- Output shaft of an elbow-therapy drive; a lever can be driven from either end.
- Datum: shaft axis z, gear mid-plane z = 0.
- Bearings: 20 mm bore, z = 14 to 26 on both sides, pressed on; inner rings 27 mm outside.
- Worm wheel z = −7 to 7 and stop arm 7 to 13, bore 20 mm, sharing a square-ended 6 × 6 × 20 key. A 1 mm shim follows.
- Seals for 20 mm run at z = ±26.5 to 30.5.
- A sensor rotor beyond z = 30.5 has a D-bore, flat 9 mm from the axis.
- A limit-switch cam, bore 20 mm, sits at z = −39.6 to −34.6, held by an M3 set screw.
- Levers, 6 mm thick with a 14 mm square hole, bear at z = ±44, each held by an M8 screw and washer.
- 45 N m peak torque, with up to 500 N across the shaft at z = 120.
- Slow swinging motion, indoors, wiped down. Yearly need: 250.

The square ends are the weakest section. On a 13.9 mm square with an M8 hole, 500 N × 76 mm gives about 90 MPa in bending and 45 N m about 87 MPa in shear. Together that is about 175 MPa, of 205 for 304 stainless, which also needs no coating where it shows.

The shaft is turned from both ends and is 99 mm long. A 25 mm collar between z = −14 and −7 sets wheel and rear bearing, and stays inside the inner ring. Bearing seats are ground to 20 mm; beyond them the shaft is 19.96 mm, so the bearings slide freely as far as their seats.

The keyway is 3.5 mm deep. At peak the key presses its side with 4.5 kN over 14 × 3.5 mm, 92 MPa.

Squares are 5.5 mm long under a 6 mm lever, so the washer clamps the lever against the shoulder and takes out the 0.1 mm of play.

The model, in CadQuery:

```python
"""Elbow shaft."""

import math
import cadquery as cq

WHEEL_W = 14
OUTPUT_BEARING = (20, 42, 12)
OUTPUT_BEARING_Z = 14
LID_TOP = 30.5
SHAFT_D, SHAFT_COLLAR_D, SHAFT_SHOULDER, SQUARE, SQUARE_L, SHAFT_TAP_L = 20, 25, 44, 14, 5.5, 18
SQUARE_PLAY = 0.1  # off the shaft's square; the screw in the shaft's end clamps the lever against its shoulder
POT_FLAT = 9
KEY = 6
KEY_L = 20
KEY_Z = 3
KEY_SINK = 3.5
PITCH = {2: 0.4, 3: 0.5, 4: 0.7, 5: 0.8, 6: 1, 8: 1.25, 10: 1.5, 12: 1.75}
CORE = {2: 1.6, 3: 2.5, 4: 3.3, 5: 4.2, 6: 5, 8: 6.8, 10: 8.5, 12: 10.2}


def tapped(d, depth, end):
    """A blind thread, with the tap drill two pitches deeper."""
    s = math.copysign(1, end)
    face = cq.Workplane("XY", origin=(0, 0, end))
    thread = face.circle(d / 2).extrude(-s * depth)
    drill = face.circle(CORE[d] / 2).extrude(-s * (depth + 2 * PITCH[d]))
    return thread.union(drill)


SHAFT_END = SHAFT_SHOULDER + SQUARE_L


def shaft_half(end, collar):
    """As (radius, z), from one end to the collar. The seats are ground to k5; the end is a little smaller, so that the bearing slides on."""
    r, slip, s = SHAFT_D / 2, SHAFT_D / 2 - 0.02, math.copysign(1, end)
    seat = s * (OUTPUT_BEARING_Z + OUTPUT_BEARING[2])
    return [(slip - 0.5, end), (slip, end - s * 0.5), (slip, seat + s), (r, seat), (r, collar), (SHAFT_COLLAR_D / 2, collar)]


def make_elbow_shaft():
    """The keyway is at +x."""
    r, top = SHAFT_D / 2, SHAFT_END
    front = shaft_half(top, -WHEEL_W / 2)
    back = shaft_half(-top, -OUTPUT_BEARING_Z)
    shaft = (
        cq.Workplane("XZ")
        .polyline([(0, -top), *back, *front[::-1], (0, top)])
        .close()
        .revolve(360, (0, 0), (0, 1))
    )

    keyway = (
        cq.Workplane("YZ", origin=(r - KEY_SINK, 0, KEY_Z))
        .slot2D(KEY_L + KEY, KEY, 90)
        .extrude(SHAFT_D)
    )
    shaft = shaft.cut(keyway)

    # drives the potentiometer
    flat = (
        cq.Workplane("XY")
        .box(r - POT_FLAT, 2 * r, top - LID_TOP, centered=(False, True, False))
        .translate((POT_FLAT, 0, LID_TOP))
    )
    shaft = shaft.cut(flat)

    for s in (1, -1):
        around_square = (
            cq.Workplane("XY", origin=(0, 0, s * SHAFT_SHOULDER))
            .circle(SHAFT_D)
            .rect(SQUARE - SQUARE_PLAY, SQUARE - SQUARE_PLAY)
            .extrude(s * SQUARE_L)
        )
        shaft = shaft.cut(around_square).cut(tapped(8, SHAFT_TAP_L, s * top))
    return shaft


result = make_elbow_shaft()
```
